This is the lower end of an electric lifting cylinder. It holds the screw's thrust bearings and centres the cylinder tube. Yearly need: 150, one per machine.

Measured up from the drive plate on which it stands:

- Two angular contact bearings, 20 x 47 x 14 mm, are stacked from 0 to 28 mm. The drive plate has a 40 mm hole and supports their outer rings from below.
- The screw above the bearings is 25 mm across.
- The cylinder tube, 90 mm outside and 80 mm inside, starts at 44 mm.
- Four M6 tie rods on a 104 mm circle run from the drive plate to the cylinder's head.
- A buffer ring, 78 x 64 x 20 mm, rests on top at 50 mm, inside the tube.
- A square column with 148 mm inside slides down around it all.
- Axial force: 6 kN either way.

The part has to put bearings and tube on one axis and take thrust upward; the drive plate takes it downward. All its main shapes are round, so I turn it from 6061-T6 and drill the four tie-rod holes afterwards.

The bearing seat is 47 mm wide and 28 deep, ending at a shoulder with a 40 mm bore. That shoulder touches only the outer ring and clears the screw by 7.5 mm all round. The ring's corner is rounded by about 1 mm, so it bears only between 40 and 45 mm across. That is 334 mm², so 6 kN gives 18 MPa, which aluminium bears easily.

On top a spigot of 79.5 mm, 6 mm high, centres the tube and gives the buffer a flat seat to be glued to.

The tie rods pass outside the tube, through 6.6 mm holes. An outside diameter of 120 mm leaves 4.7 mm of metal beyond them and 14 mm to the sliding column.

CAD program (build123d, mm):

```python
"""Cylinder foot."""

import math
from typing import NamedTuple
from build123d import *

Z = Vector(0, 0, 1)
UNDER = (Align.CENTER, Align.CENTER, Align.MAX)
CLEAR = {3: 3.4, 4: 4.5, 5: 5.5, 6: 6.6, 8: 9, 10: 11, 12: 13.5, 20: 22}
COUNTER = {3: 6.5, 4: 8, 5: 9.5, 6: 11, 8: 14, 10: 17.5, 12: 20}
LEAD_IN = 0.5
CYLINDER_D = 120
BARREL = 90
BARREL_WALL = 5
TIE_CIRCLE = 104
FOOT_H = 44
SPIGOT = 6
THRUST = (20, 47, 14)  # angular contact bearing 7204


class BoltCircle(NamedTuple):
    d: float
    count: int
    m: int

    def at(self, z):
        """The holes lie half a pitch off the axes."""
        turns = [(2 * k + 1) * math.pi / self.count for k in range(self.count)]
        return [Vector(self.d / 2 * math.cos(a), self.d / 2 * math.sin(a), z) for a in turns]


TIE_RODS = BoltCircle(TIE_CIRCLE, 4, 6)


class Holes(NamedTuple):
    """A row of like holes: their mouths, the way in, and the depth of the full diameter."""

    at: list
    along: Vector
    d: float
    depth: float
    through: bool = True
    thread: float = 0  # tapped so deep; d is then the thread's size
    pitch: float = 0
    counter: tuple = ()  # diameter, depth
    sink: float = 0
    ream: bool = False


def plain(at, along, d, depth, **more):
    return Holes([Vector(p) for p in at], along, d, depth, **more)


def clearance(at, along, m, depth, counter=0, sink=False):
    return plain(at, along, CLEAR[m], depth, counter=(COUNTER[m], counter) if counter else (), sink=2.24 * m if sink else 0)


def tap_drill(row):
    return round(row.d - row.pitch + 0.01, 1)


def drill(rows):
    for row in rows:
        with Locations(*[Plane(p, z_dir=-row.along) for p in row.at]):
            out = 0.5 if row.through else 0
            if row.thread and not row.through:
                Cylinder(tap_drill(row) / 2, row.depth, align=UNDER, mode=Mode.SUBTRACT)
            Cylinder(row.d / 2, (row.thread or row.depth) + out, align=UNDER, mode=Mode.SUBTRACT)
            if row.counter:
                Cylinder(row.counter[0] / 2, row.counter[1], align=UNDER, mode=Mode.SUBTRACT)
            if row.sink:
                Cone(row.d / 2, row.sink / 2, (row.sink - row.d) / 2, align=UNDER, mode=Mode.SUBTRACT)


def outline(points, plane=Plane.XY):
    return plane * Face(Wire.make_polygon([tuple(p) for p in points]))


def half_section(corners):
    """The section of a round piece through corners (diameter, z); a third number chamfers that corner."""
    points = [Vector(c[0] / 2, c[1]) for c in corners]
    path = []
    for k, (corner, p) in enumerate(zip(corners, points)):
        sides = (points[k - 1], points[(k + 1) % len(points)])
        path += [p + (q - p).normalized() * corner[2] for q in sides] if len(corner) > 2 else [p]
    return outline(path, Plane.XZ)


def turned(*corners, mode=Mode.ADD):
    revolve(half_section(corners), Axis.Z, mode=mode)


BARREL_BORE = BARREL - 2 * BARREL_WALL


def cylinder_foot_holes():
    return [clearance(TIE_RODS.at(FOOT_H), -Z, TIE_RODS.m, FOOT_H)]


_, outside, wide = THRUST
with BuildPart() as part:
    turned((outside, 0, LEAD_IN), (CYLINDER_D, 0, 1), (CYLINDER_D, FOOT_H, 1), (BARREL_BORE - 0.5, FOOT_H), (BARREL_BORE - 0.5, FOOT_H + SPIGOT, 1),
           (outside - 7, FOOT_H + SPIGOT, LEAD_IN), (outside - 7, 2 * wide), (outside, 2 * wide))
    drill(cylinder_foot_holes())

result = part.part
```
